At either end of a push rod in an ankle rehabilitation robot, this part forms the moving half of the ball joint. It turns in a bronze-lined hollow sphere of 26.06 mm, whose mouth opens to 70° from its axis, and must swing at least 51° every way. The M12 rod butts on it 41 mm from the ball's centre. A 10.8 mm jam nut starts at 17 mm, followed by a threaded M12 sleeve that joins it to the rod. The fitter must be able to hold it still while locking the nut, before the joint is closed. Peak force along the rod is 1.9 kN; the joint is greased, and 18 are needed a year.

Swing decides the neck. On a 26 mm ball a 7 mm neck takes up asin(3.5/13) = 15.6°, which leaves 70 - 15.6 = 54°. A 10 mm neck would leave only 47° and fail the brief. At 1.9 kN the 7 mm neck carries about 50 MPa along its axis. The greased ball's friction, with a coefficient of 0.1, also bends it with 0.1 x 1900 x 13 = 2500 N mm, which adds about 73 MPa. The sum of about 120 MPa is light for 42CrMo4. A 0.8 mm blend softens the corner at its shoulder.

The shoulder stands at 16 mm, just before the nut, and M12 thread runs from there to the end at 41 mm, where the rod butts. That leaves 13 mm of thread for the sleeve.

Flats on the neck would weaken it. The fitter's grip is therefore a 5 mm hexagon socket, 4.5 mm deep, in a flat at the ball's pole, reachable while the joint is open. The piece is turned and broached soft, then hardened and ground, because the ball slides in bronze.

The part in build123d (millimetres):

```python
"""Ball stud."""

import math
from dataclasses import dataclass
from build123d import *

def bottom(z):
    return Plane((0, 0, z), (1, 0, 0), (0, 0, -1))


PITCH = {3: 0.5, 4: 0.7, 5: 0.8, 6: 1, 8: 1.25, 10: 1.5, 12: 1.75}


@dataclass
class Holes:
    """A pattern of holes that enter through a face. Spots are (x, y) of the piece on a top or bottom face."""

    face: Plane
    spots: list
    d: float
    depth: float
    kind: str = "drill"  # drill, ream or tap
    through: bool = True
    bore: tuple = None  # counterbore: diameter, depth
    sink: float = 0  # countersink's diameter
    pitch: float = 0

    @property
    def mouths(self):
        level = abs(self.face.z_dir.Z) > 0.999
        return [Vector(x, y, self.face.origin.Z) if level else self.face.from_local_coords((x, y)) for x, y in self.spots]

    @property
    def lead(self):
        return self.pitch or PITCH[self.d]

    @property
    def core(self):
        """Diameter of the drill."""
        return round(self.d - (self.lead if self.kind == "tap" else 0.2 if self.kind == "ream" else 0), 2)

    @property
    def drilled(self):
        """Depth of the full drill: a blind thread or reamed hole has room below it."""
        return self.depth + (0 if self.through or self.kind == "drill" else 0.5 if self.kind == "ream" else 2.5 * self.lead)


BALL_D = 26
NECK_D = 7
ROD_D = 12
STUD_L = 41
NUT_AT = 17
STUD_HEX = 5
STUD_HEX_DEPTH = 4.5


def section(*corners):
    """The corners as (radius, z, arc), with their chamfers cut."""
    spots = [Vector(c[0] / 2, c[1]) for c in corners]
    out = []
    for k, (here, corner) in enumerate(zip(spots, corners)):
        size, arc = (*corner[2:], 0, 0)[:2]
        cut = [here + (other - here).normalized() * size for other in (spots[k - 1], spots[(k + 1) % len(spots)])] if size else [here]
        out += [(p.X, p.Y, arc) for p in cut]
    return out


def ball_stud(ball_d, flat_d, neck_d, shoulder, blend, thread_d, length, lead):
    r = ball_d / 2
    pole, neck = -math.sqrt(r**2 - flat_d**2 / 4), math.sqrt(r**2 - neck_d**2 / 4)
    return section((0, pole), (flat_d, pole, 0, r), (ball_d, 0, 0, r), (neck_d, neck), (neck_d, shoulder, blend), (thread_d, shoulder), (thread_d, length, lead), (0, length))


POLE_FLAT_D, STUD_SHOULDER, NECK_BLEND = 8, NUT_AT - 1, 0.8
STUD = ball_stud(BALL_D, POLE_FLAT_D, NECK_D, STUD_SHOULDER, NECK_BLEND, ROD_D, STUD_L, 1.2)
POLE_Z = STUD[0][1]
STUD_KEY_HOLE = Holes(bottom(POLE_Z), [(0, 0)], STUD_HEX, STUD_HEX_DEPTH + 1.5, through=False)
DOWN = (Align.CENTER, Align.CENTER, Align.MAX)


def drill(*patterns):
    for holes in patterns:
        with Locations(*[Plane(mouth, z_dir=holes.face.z_dir) for mouth in holes.mouths]):
            Cylinder(holes.d / 2, holes.depth, align=DOWN, mode=Mode.SUBTRACT)
            if holes.drilled > holes.depth:
                Cylinder(holes.core / 2, holes.drilled, align=DOWN, mode=Mode.SUBTRACT)
            if holes.bore:
                Cylinder(holes.bore[0] / 2, holes.bore[1], align=DOWN, mode=Mode.SUBTRACT)
            if holes.sink:
                Cone(holes.d / 2, holes.sink / 2, (holes.sink - holes.d) / 2, align=DOWN, mode=Mode.SUBTRACT)


def half_section(corners):
    with BuildSketch(Plane.XZ, mode=Mode.PRIVATE) as half:
        with BuildLine():
            for (r0, z0, arc), (r1, z1, _) in zip(corners, corners[1:] + corners[:1]):
                if arc:
                    ThreePointArc((r0, z0), Vector(r0 + r1, z0 + z1).normalized() * arc, (r1, z1))
                else:
                    Line((r0, z0), (r1, z1))
        make_face()
    return half.sketch


def turned(corners):
    revolve(half_section(corners), axis=Axis.Z)


def hexagon(flats):
    """With flats that face along x."""
    with BuildSketch(mode=Mode.PRIVATE) as outline:
        RegularPolygon(flats / 2, 6, major_radius=False, rotation=30)
    return outline.sketch


def hex_hole(flats, z0, z1):
    extrude(Pos(0, 0, z0) * hexagon(flats), amount=z1 - z0, dir=(0, 0, 1), mode=Mode.SUBTRACT)


with BuildPart() as stud:
    turned(STUD)
    drill(STUD_KEY_HOLE)
    hex_hole(STUD_HEX, POLE_Z, POLE_Z + STUD_HEX_DEPTH)

result = stud.part
```
